The nose of a robot vacuum rolls on one small wheel in a swivelling fork. Design that wheel.

It turns on a fixed steel pin of 3 mm. The fork's cheeks are 13.6 mm apart, and the hollow above and ahead of the pin leaves a radius of 10.3 mm. The fork's lower edge lies 3.5 mm below the pin's axis and should stay at least 5 mm off the floor. The swivel axis is 6 mm ahead of the pin, so the fork swings round when the robot turns on the spot, and the wheel is twisted against the floor as it does.

Allow 6 N of load and 0.29 m/s of travel, for two hours a day, over tile, wood and short carpet. Hair and grit will get in, and nobody will oil it. It must not mark a wooden floor. We need 60,000 a year.

With no oil and steady running, I choose acetal, which slides well on a steel pin. The bore is 3.2 mm and runs the full 13 mm width, so 6 N gives only 6 / (3 × 13) = 0.15 MPa. The width leaves at least 0.3 mm to the cheek on each side, so that it turns freely.

The diameter is 19 mm. That fits the 10.3 mm hollow with 0.8 mm to spare and keeps the fork 6 mm off the floor. A smaller wheel would climb carpet edges less well.

The tread is a barrel that falls by 1.8 mm from the middle to each edge. It touches a hard floor on a narrow patch, so turning on the spot scrubs little, and no sharp edge meets the wood.

A ring-shaped recess in each face leaves a 2.4 mm web and avoids a thick lump that would sink as it cools. The mould parts at the crown, just where the wheel meets the wood, so flash there must stay under 0.05 mm or be tumbled off.

The model, in build123d:

```python
"""Caster wheel."""

from build123d import *

DRAFT = 0.6
CASTER_WHEEL_D = 19
CASTER_WHEEL_W = 13


def disc(d, *places):
    with BuildSketch() as sketch:
        with Locations(*(places or [(0, 0)])):
            Circle(d / 2)
    return sketch.sketch


def drawn(sketch, z0, z1, slope=DRAFT):
    """The sketch at z0, extruded to z1 and narrowing by the draft; a negative draft widens it."""
    way, solids = (0, 0, 1 if z1 > z0 else -1), []
    for face in sketch.faces():
        with BuildPart() as prism:
            extrude(Pos(0, 0, z0) * face, abs(z1 - z0), dir=way)
            if slope:
                draft([f for f in prism.faces() if abs(f.normal_at().Z) < 0.01], Plane((0, 0, z0), z_dir=way), slope)
        solids += prism.solids()
    return Part(Compound(solids).wrapped)


def sink(sketch, z0, z1, slope=DRAFT):
    add(drawn(sketch, z0, z1, slope), mode=Mode.SUBTRACT)


r, w = CASTER_WHEEL_D / 2, CASTER_WHEEL_W / 2
with BuildPart() as part:
    with BuildSketch(Plane.XZ):
        with BuildLine():
            Polyline((r - 1.8, -w), (1.6, -w), (1.6, w), (r - 1.8, w))
            ThreePointArc((r - 1.8, w), (r, 0), (r - 1.8, -w))
        make_face()
    revolve(axis=Axis.Z)
    for side in (1, -1):
        sink(disc(2 * r - 6.4) - disc(6.6), side * w, side * 1.2, 2)

result = part.part
```
